- Carries a padded calf cuff on a leg trainer and lets a carer set its height by hand.
- It lies flat against a swinging steel bar, 20 mm wide and 108 mm long. Datum: that bar's pivot.
- On the bar: an M4 wing screw at 85 mm and a fixed 4 mm peg at 100 mm.
- Cuff: two 4 mm rivets, 26 mm apart, their middle at 176 mm. It must shift from 20 mm inward to 15 mm outward and stop there, without turning.
- Load: a leg of 10 kg may fall sideways against the cuff, 98 N, and push it away from the bar. The part must not stay bent.
- A turning crank passes close by, so thickness matters.
- 1,600 a year; sweat and cleaning agents.

A falling leg decides the material. With the cuff fully out, 98 N acts 191 − 85 = 106 mm from the screw: 10.4 N m. At 2.5 mm thick, with 15.6 mm left beside the slot, the section has 16.3 mm³, so the stress is about 640 MPa. Mild steel would stay bent. Hardened spring steel, good for about 1,000 MPa, comes back, and lets the part stay thin beside the crank.

One slot, 4.4 mm wide, takes both screw and peg. Two points in a slot keep the cuff from turning, and the slot's ends meet peg and screw at −20 and +15 mm, so no separate stops are needed.

The blank is 20 mm wide, like the bar under it, and 142 mm long with 3 mm corners. Slot and two 4.2 mm rivet holes are laser cut with the outline. It is painted against sweat.

The part in OpenSCAD (millimetres):

```openscad
// Cuff bar.

$fn = 96;

LEFT = -1;
RIGHT = 1;
SIDES = [LEFT, RIGHT];
CALF_BAR_W = 20;
WING_AT = 85;
PEG_AT = 100;
CUFF_AT = 176;
CUFF_TRAVEL = [-20, 15];
CALF_SPRING_T = 2.5;
CALF_SPRING_ENDS = [60, 202];
CUFF_RIVETS = 26;

first = WING_AT - CUFF_TRAVEL[1];
last = PEG_AT - CUFF_TRAVEL[0];

module bar_outline() {
    translate([CALF_SPRING_ENDS[0], -CALF_BAR_W / 2])
        offset(r = 3) offset(delta = -3)
            square([CALF_SPRING_ENDS[1] - CALF_SPRING_ENDS[0], CALF_BAR_W]);
}

module slot(length, width) {
    hull()
        for (side = SIDES)
            translate([side * length / 2, 0])
                circle(d = width);
}

linear_extrude(CALF_SPRING_T)
    difference() {
        bar_outline();
        translate([(first + last) / 2, 0])
            slot(last - first - 0.4, 4.4);
        for (side = SIDES)
            translate([CUFF_AT + side * CUFF_RIVETS / 2, 0])
                circle(2.1);
    }
```
